- Two of these, face to face on the plane of the balls, keep a bearing's eight balls evenly spaced. 200,000 a year.
- Balls: 7.938 mm, on a 34.5 mm circle. They must roll freely.
- The pair has to be joined after the balls are in, working from the open sides of the bearing.
- It runs between an inner ring 29.6 mm outside and an outer ring 39.2 mm inside, touching neither.
- Rubber seals start 5.2 mm from the ball plane on each side.
- It goes round at 0.385 of shaft speed, so 385 rpm at 1,000 rpm, in lithium grease from -15 to 80 °C. The only load is the balls nudging it along.

With so little load, thin strip is enough: 0.5 mm DC01, blanked as a ring and pressed. At 200,000 a year the tools pay for themselves.

The ring runs from 30.9 to 38.1 mm in diameter, which leaves 0.65 mm to the inner ring and 0.55 mm to the outer. The eight pockets are domes of 4.12 mm radius, so each ball has 0.15 mm of play all round. Their backs reach 4.62 mm from the ball plane and clear the seals by almost 0.6 mm.

Flats between the pockets meet the other half. Each has a 1.3 mm hole for a 1.2 mm rivet, with 1.15 mm of metal on either side. The holes are pierced after the pockets are drawn, because drawing would pull them out of place. The pockets blend into the flats with 0.6 mm bends, so the strip is not creased there. Tumbling takes off the burrs.

The model, in CadQuery:

```python
"""Cage half."""

import math

import cadquery as cq

BALL_D, BALLS, BALL_CIRCLE = 7.938, 8, 34.5  # 5/16 inch balls
CAGE_T, CAGE_W, CAGE_BEND = 0.5, 3.6, 0.6
POCKET_R = 4.12
RIVET_HOLE = 1.3


def pocket_dome(r, floor, bend):
    """A dome of radius r round a ball's centre, blended into the plane z = floor."""
    bend_z = floor + bend
    bend_x = math.sqrt((r + bend) ** 2 - bend_z**2)
    a = math.atan2(bend_x, bend_z)  # from the top of the dome to the bend
    return (
        cq.Workplane("XZ")
        .moveTo(0, floor)
        .lineTo(0, r)
        .threePointArc(
            (r * math.sin(a / 2), r * math.cos(a / 2)),
            (r * math.sin(a), r * math.cos(a)),
        )
        .tangentArcPoint((bend_x, floor), relative=False)
        .close()
        .revolve(360, (0, 0, 0), (0, 1, 0))
    )


outside = pocket_dome(POCKET_R + CAGE_T, CAGE_T, CAGE_BEND).val()
inside = pocket_dome(POCKET_R, 0, CAGE_BEND + CAGE_T).val()
pockets = cq.Workplane("XY").polarArray(BALL_CIRCLE / 2, 0, 360, BALLS)

ring = (
    cq.Workplane("XY")
    .circle((BALL_CIRCLE + CAGE_W) / 2)
    .circle((BALL_CIRCLE - CAGE_W) / 2)
    .polarArray(BALL_CIRCLE / 2, 180 / BALLS, 360, BALLS)
    .circle(RIVET_HOLE / 2)
    .extrude(BALL_D)
)

cage = (
    cq.Workplane("XY")
    .circle(BALL_CIRCLE)
    .extrude(CAGE_T)
    .union(pockets.eachpoint(lambda loc: outside.moved(loc)))
    .cut(pockets.eachpoint(lambda loc: inside.moved(loc)))
    .intersect(ring)
)

result = cage
```
